Design the shelf that keeps 52 glass sample tubes, 16 mm in diameter, upright in the rack of a laboratory robot; three identical ones stand above each other in every rack, which makes 300 a year. Taking the front face of the rack's back plate and the rack's centreline as datums, four needles stand 10 and 30 mm to either side and can reach from 14 to 252 mm forward, four upright 4 mm rods pass through the shelf 20 mm to either side at 6.5 and 260 mm, and the side sheets, 100 mm apart inside, end at 265 mm. The lowest shelf also bears a loose plate with 52 filled tubes, about 16 N, and all three meet solvent drips and are wiped with ethanol.

Three levels with the same tubes and rods can share one flat part, laser cut from 1.5 mm stainless 304. It does not rust under drips and can be welded to the rods and side sheets.

- **Tube holes:** 16.8 mm gives a 16 mm tube 0.4 mm of play all round, so it drops in easily and stays under its needle.
- **Pitch:** the columns follow the needles at 20 mm. Thirteen rows at 20 mm would span 240 mm, but the needles travel only 238 mm. At 19.5 mm they span 234 mm, with 2 mm to spare at each end, and 2.7 mm of metal stays between rows, or 2.1 mm at the faces, where the edges are broken.
- **Rod holes:** 4.2 mm, in the spaces between columns, where they cost no tube places.
- **Strength:** 16 N spread over the 253.5 mm between rods bends the sheet with 507 N mm. Across a row 32.8 mm of metal is left, with its edges broken, so the stress is about 43 N/mm², low for this steel.
- **Edges:** left square, as the laser cuts them, they could cut the hand that wipes the shelf. The outline and the tube holes therefore have a 0.3 mm edge break on both faces; this raises the stress only from 41 to about 43 N/mm². The rod holes stay square, since the rods fill them.

The model, in build123d:

```python
"""Sample shelf. y = 0 is its rear edge, 2 mm in front of the back plate; forward is -y, and z = 0 is its underside."""

from build123d import *

SKIN = 1.5
EDGE_BREAK = 0.3  # on the cut edges that a hand meets
PITCH = 20
TUBE_HOLE = 16.8
COLUMNS = [PITCH * (i - 1.5) for i in range(4)]
RACK_W = 100
RACK_FRONT = -264
SAMPLE_ROWS = [-14 - 19.5 * i for i in range(13)]
SAMPLE_POSTS = [(x, y) for x in (-PITCH, PITCH) for y in (-258, -4.5)]
CUT = Mode.SUBTRACT


def both(half, middle=0):
    return middle - half, middle + half


def outline(*corners, mode=Mode.ADD):
    """A polygon of corners (u, v) or (u, v, radius)."""
    face = Face(Wire.make_polygon([corner[:2] for corner in corners]))
    for u, v, radius in (corner for corner in corners if len(corner) == 3):
        face = face.fillet_2d(radius, [face.vertices().sort_by_distance((u, v, 0))[0]])
    add(face, mode=mode)


def rect(us, vs, radius=0):
    return [(u, v, radius) if radius else (u, v) for u, v in ((us[0], vs[0]), (us[1], vs[0]), (us[1], vs[1]), (us[0], vs[1]))]


def prism(axis, span, corners, mode=Mode.ADD):
    """Sketches an outline (y z, x z or x y) and extrudes it over a span of the axis."""
    low, high = sorted(span)
    with BuildSketch({"X": Plane.YZ.offset(low), "Y": Plane.XZ.offset(-high), "Z": Plane.XY.offset(low)}[axis]) as section:
        outline(*corners)
    extrude(section.sketch, high - low, mode=mode)


def block(xs, ys, zs, radius=0, mode=Mode.ADD):
    prism("Z", zs, rect(xs, ys, radius), mode)


def rounds(d, span, places=((0, 0),), mode=Mode.ADD):
    """A cylinder at each place, over a span of its z axis."""
    with Locations(*places), Locations((0, 0, sum(span) / 2)):
        Cylinder(d / 2, abs(span[1] - span[0]), mode=mode)


def holes(d, span, places=((0, 0),)):
    rounds(d, span, places, CUT)


def grid(xs, ys):
    return [(x, y) for x in xs for y in ys]


def make_sample_floor():
    with BuildPart() as floor:
        block(both(RACK_W / 2), (RACK_FRONT + 1, 0), (0, SKIN), 2)
        holes(4.2, (0, SKIN), SAMPLE_POSTS)
    return floor.part


with BuildPart() as shelf:
    add(make_sample_floor())
    holes(TUBE_HOLE, (0, SKIN), grid(COLUMNS, SAMPLE_ROWS))
    # The outline and the tube holes are broken on both faces; the rod holes stay square
    rims = [edge for edge in shelf.edges() if abs(edge.length - SKIN) > 0.001]
    chamfer([edge for edge in rims if not edge.is_closed or edge.radius > 2.2], EDGE_BREAK)

result = shelf.part
```
